The elbow of a mirror's arm needs its lower half: a body fixed to the lower link, in which the upper half's steel stem turns.

Datum: the upright joint axis, z = 0 at the joint face, z running down into the body.
- Stem: 8.96 mm across, ending at z = 8.6. A hollow screw with a 12 mm flange seats on its end, fitted from below.
- A washer and disc spring, 13 mm across and 1.1 mm high together, go between the body and that flange with 235 N.
- The face meets a 19 mm bronze washer and matches an upper half 21.5 mm across.
- A stop pin, 2.5 mm thick, stands 2.4 mm past the face at radius 6.7. It travels 320°, centred on the link's side.
- Link: 11 mm tube, axis at z = 11.2, ending 5.3 mm from the joint axis and coped to a 13.5 mm cylinder round it.
- A cap with a spigot 13.29 mm across and 2.5 mm long closes the bottom.
- Sleeved leads, 2.8 mm, pass from screw to link.

Load: 5 N·m of tilt. Damp air; 30,000 a year.

A steel stem runs well in brass, and brass turns and brazes easily, so the body is turned from C360 bar.

The bearing is 9 mm in bore and 7.5 mm long: its floor must lie 1.1 mm short of the stem's end for the washer and spring. Below it a 13.2 mm chamber runs out through the bottom, which lets in the spring, the screw and its driver, and gives the leads room to loop.

The link's socket, 11.1 mm across, starts 5.3 mm from the axis. It breaks into the chamber, so the tube's bore opens straight to the leads, and leaves 0.8 mm of wall beside the bearing. Filler can run through there, so bearing, floor and chamber are finished after brazing.

The socket ends at z = 16.75. With a length of 20 mm the cap's spigot starts at 17.5 and clears it.

The stop groove is 2.8 mm wide and 2.7 mm deep, with 2 mm of metal between its ends. Outside, the body tapers from 21.5 to 18 mm.

The part in CadQuery (millimetres):

```python
"""Lower elbow."""

import math

import cadquery as cq

LINK_D = 11
BARREL_D = 21.5
BARREL_END_D = 18
EDGE = 0.2
ELBOW_L = 20
SOCKET_Z = 11.2
STEM_BORE = 9
FLOOR = 7.5
CHAMBER_D = 13.2
TUBE_SEAT = 5.3
BRAZE_GAP = 0.1
STOP_D = 2.5
STOP_R = 6.7
STOP_PLAY = 0.15
GROOVE_DEPTH = 2.7
ELBOW_SWING = 320


def barrel_section(face_d, belly_d, end_d, length):
    """Half section of a barrel, from its joint face at z = 0, with both edges broken."""
    return (
        cq.Workplane("XZ")
        .moveTo(face_d / 2, EDGE)
        .threePointArc((belly_d / 2, length / 2), (end_d / 2, length - EDGE))
        .lineTo(end_d / 2 - EDGE, length)
        .lineTo(0, length)
        .lineTo(0, 0)
        .lineTo(face_d / 2 - EDGE, 0)
        .close()
    )


def link_socket(z):
    """Braze socket toward +x. It breaks into the barrel's chamber, which opens most of the tube's bore to the leads."""
    return (
        cq.Workplane("YZ", origin=(TUBE_SEAT, 0, z))
        .circle((LINK_D + BRAZE_GAP) / 2)
        .extrude(BARREL_D / 2)
    )


def tapered(length):
    """Half section of a barrel that is widest at its joint face."""
    return barrel_section(BARREL_D, (3 * BARREL_D + BARREL_END_D) / 4, BARREL_END_D, length)


def stop_groove(r, swing):
    """Round-ended groove along an arc of radius r, centred on +x."""
    w = STOP_D / 2
    c = math.cos(math.radians(swing / 2))
    s = math.sin(math.radians(swing / 2))
    inner, outer = r - w, r + w
    tip_x, tip_y = r * c - w * s, r * s + w * c
    return (
        cq.Workplane("XY")
        .moveTo(outer * c, -outer * s)
        .threePointArc((outer, 0), (outer * c, outer * s))
        .threePointArc((tip_x, tip_y), (inner * c, inner * s))
        .threePointArc((inner, 0), (inner * c, -inner * s))
        .threePointArc((tip_x, -tip_y), (outer * c, -outer * s))
        .close()
        .extrude(GROOVE_DEPTH)
    )


stem_bore = cq.Workplane("XY").circle(STEM_BORE / 2).extrude(FLOOR)
chamber = cq.Workplane("XY", origin=(0, 0, FLOOR)).circle(CHAMBER_D / 2).extrude(ELBOW_L)

part = (
    tapered(ELBOW_L)
    .revolve(360, (0, 0, 0), (0, 1, 0))
    .cut(stem_bore)
    .cut(chamber)
    .cut(link_socket(SOCKET_Z))
)
for r in (STOP_R - STOP_PLAY, STOP_R + STOP_PLAY):
    part = part.cut(stop_groove(r, ELBOW_SWING))

result = part
```
